At a robot's elbow a free loop of cable harness, 32 mm thick, hangs beside a plate that stays level. A guard must stop it from falling into the gap between the lower arm and a rod behind it.

Positions are from the elbow's axis, backward and up:

- The plate has a flat seat facing the lower arm, with M5 threads at (135, 64) and (205, 92). Its lower edge is about 58 mm above the axis at 182 mm back.
- The guard must reach at least 60 mm below the axis between 135 and 215 mm back.
- The lower arm's rough cast face sweeps past 11 mm from the seat.
- The harness may lean on the guard with 50 N.
- Cement dust; 200 a year.

Only 11 mm lie between the seat and the moving arm, so the guard is a flat plate with nothing standing out. At 4 mm thick it leaves 7 mm to the cast face, and its two M5 screws are countersunk on the arm's side.

It hangs to 70 mm below the axis. With 50 N at that lower edge, the sheet carries most at the screws, about 150 mm higher, where it is about 125 mm wide: 50 × 150 / (125 × 4² / 6) = 23 MPa. The free end bends by about 0.5 mm, far less than the gap.

Mild steel sheet is stiff enough at this thickness and cheap. The outline is cut by laser with corners of 3 mm radius and then tumbled, because a sharp edge would wear through the harness sleeve. Paint protects it.

CAD program (CadQuery, mm):

```python
"""Elbow bracket. A flat wing behind the triangular plate, which keeps the harness's loop out of the gap between the lower arm and the rear rod."""

import cadquery as cq

CLEARANCE = {3: 3.4, 4: 4.5, 5: 5.5, 6: 6.6, 8: 9, 10: 11, 12: 13.5, 16: 17.5, 20: 22}
ELBOW_BRACKET = [(98, 8), (150, 4), (154, -12), (116, -40), (132, -70), (218, -70), (252, -4), (250, 50), (236, 52), (258, 80), (214, 108), (122, 76)]
ELBOW_BRACKET_THICK = 4
ELBOW_BRACKET_SINKS = [(135, 64), (205, 92)]
SINK_D = 5

bracket = (
    cq.Workplane("XY")
    .polyline(ELBOW_BRACKET)
    .close()
    .extrude(ELBOW_BRACKET_THICK)
    .edges("|Z")
    .fillet(3)
)

# for ISO 10642 heads, sunk from below; the YX plane faces down and has x along Y
rim = 1.12 * SINK_D + 0.1
bracket = (
    bracket.copyWorkplane(cq.Workplane("YX"))
    .pushPoints([(y, x) for x, y in ELBOW_BRACKET_SINKS])
    .cskHole(CLEARANCE[SINK_D], 2 * rim, 90)
)

result = bracket
```
